Where a pool cleaner's brush shaft passes the ABS side wall, it needs a bearing that lives with water, chlorine and sand. The wall's boss ends 139.5 mm from the machine's centre plane and reaches inboard to 131 mm; its hole is 22.0 mm at the outer end and tapers inward at 0.6 degrees a side. The shaft is an acetal journal, 18 mm where it meets its gear at 142 mm and tapering inward at the same angle; the gear's face there is at least 21 mm across. It turns at 69 rpm, with a radial load of up to 120 N if the brush jams. Allow for 100,000 a year.

Acetal on acetal tends to squeal and wear, so the bush is HDPE: slippery, indifferent to chlorine, and soft enough to wear before the journal does. The load is mild. 120 N on 18 x 9 mm is 0.7 MPa, at a rubbing speed of 0.065 m/s.

Outside and bore both follow the 0.6 degree taper of their neighbours. That keeps about 0.09 mm of press, on the diameter, in the wall along the whole length and about 0.17 mm of play on each side of the journal, of which the press takes some 0.04 mm; the rest is room for water to pass.

A flange, 24.9 mm across and 2 mm thick, stops the bush against the boss. It ends at 141.5 mm, half a millimetre from the gear, so even a loosened bush cannot leave. The mould parts at the flange, which keeps the parting line off the seat and the bore.

The model, in build123d:

```python
"""Brush bush. Its flange lies captive between the chassis and the brush gear."""

import math
from build123d import *

LEAST_DRAFT = math.tan(math.radians(0.6))
JOURNAL_D = 18
BUSH_D = 22
BUSH_X = 139.5

bore, seat = JOURNAL_D / 2 + 0.16, BUSH_D / 2 + 0.055
with BuildPart() as bush:
    with BuildSketch(Plane.XZ):
        Polygon((bore - 9.1 * LEAST_DRAFT, BUSH_X - 7.5), (seat - 0.5, BUSH_X - 7.5), (seat - 7 * LEAST_DRAFT, BUSH_X - 7), (seat, BUSH_X), (seat + 1.4, BUSH_X), (seat + 1.4, BUSH_X + 2),
                (bore + 0.4, BUSH_X + 2), (bore, BUSH_X + 1.6), align=None)
    revolve(axis=Axis.Z)

result = bush.part
```
